- The straight part of a robot's forearm, between the elbow casting and the wrist flange.
- The shoulders of these two neighbours stand 268.9 mm apart, facing each other.
- Each has a spigot 22 mm long: 69.56 mm across for centring next to the shoulder, 69.2 mm beyond 4 mm. They are to be bonded.
- Each spigot has one 4 mm cross hole, 7 mm from its shoulder; both holes lie on the same side and set the angle of the wrist to the elbow.
- The wrist flange is 75 mm across at its shoulder.
- A bundle of thin wires runs inside and is clipped to the wall.
- Bending: about 40 N m with full load, up to 290 N m if the elbow brakes in an emergency.
- The arm must stay closed to IP54.
- 1,500 a year.

A forearm should be light and stiff, and a round tube resists bending in every pose. Drawn 6061-T6 tube, 75 × 3 mm, runs flush with the wrist flange. It is sawn a little long and faced to 268.9 mm in the lathe that bores its ends, since they seat on the shoulders and keep the wrist square.

Drawn bores are not true enough to centre a spigot. Both ends are therefore bored to 69.6 mm, 23 mm deep, which leaves a 2.7 mm wall and 0.2 mm for adhesive. A short taper leads back to the 69 mm bore.

The bored end is the weakest place. At 290 N m its stress is 290,000 / 10,700 = 27 MPa. Even tripled at the cross hole that is about 80 MPa, well below the alloy's yield.

One 4 mm hole at each end takes a solid dowel, which fixes the angle, backs up the bond and keeps the tube closed. Both holes are reamed in one jig, since any error between them would twist the wrist.

The part in CadQuery (millimetres):

```python
"""Forearm tube."""

import cadquery as cq

FOREARM = 392.25
PORT = 47.35  # from the wrist joint's axis to the flange
FORE_TUBE_D, FORE_TUBE_WALL, FORE_NECK = 75, 3, 11
SPIGOT = 22
SKIM = 0.6
FORE_SEAT = FORE_TUBE_D - 2 * FORE_TUBE_WALL + SKIM
ARM_PIN = 4
ARM_PIN_LENGTH = 8
PIN_INSET = 7
ELBOW_REACH = 65
FORE_TUBE = FOREARM - ELBOW_REACH - PORT - FORE_NECK
EDGE = 0.3


def tube_outline(d, wall, seat, length):
    """The half section (r, z) of a tube with a wider seat for a spigot at each end."""
    deep = SPIGOT + 1
    bore = d - 2 * wall
    return [
        (d / 2, 0),
        (d / 2, length),
        (seat / 2, length),
        (seat / 2, length - deep),
        (bore / 2, length - deep - 1),
        (bore / 2, deep + 1),
        (seat / 2, deep),
        (seat / 2, 0),
    ]


tube = (
    cq.Workplane("XZ")
    .polyline(tube_outline(FORE_TUBE_D, FORE_TUBE_WALL, FORE_SEAT, FORE_TUBE))
    .close()
    .revolve(360, (0, 0), (0, 1))
    .faces("<Z or >Z")
    .edges()
    .chamfer(EDGE)
)

pins = (
    cq.Workplane("YZ", origin=(FORE_TUBE_D / 2, 0, 0))
    .pushPoints([(0, PIN_INSET), (0, FORE_TUBE - PIN_INSET)])
    .circle(ARM_PIN / 2)
    .extrude(-ARM_PIN_LENGTH)
)

result = tube.cut(pins)
```
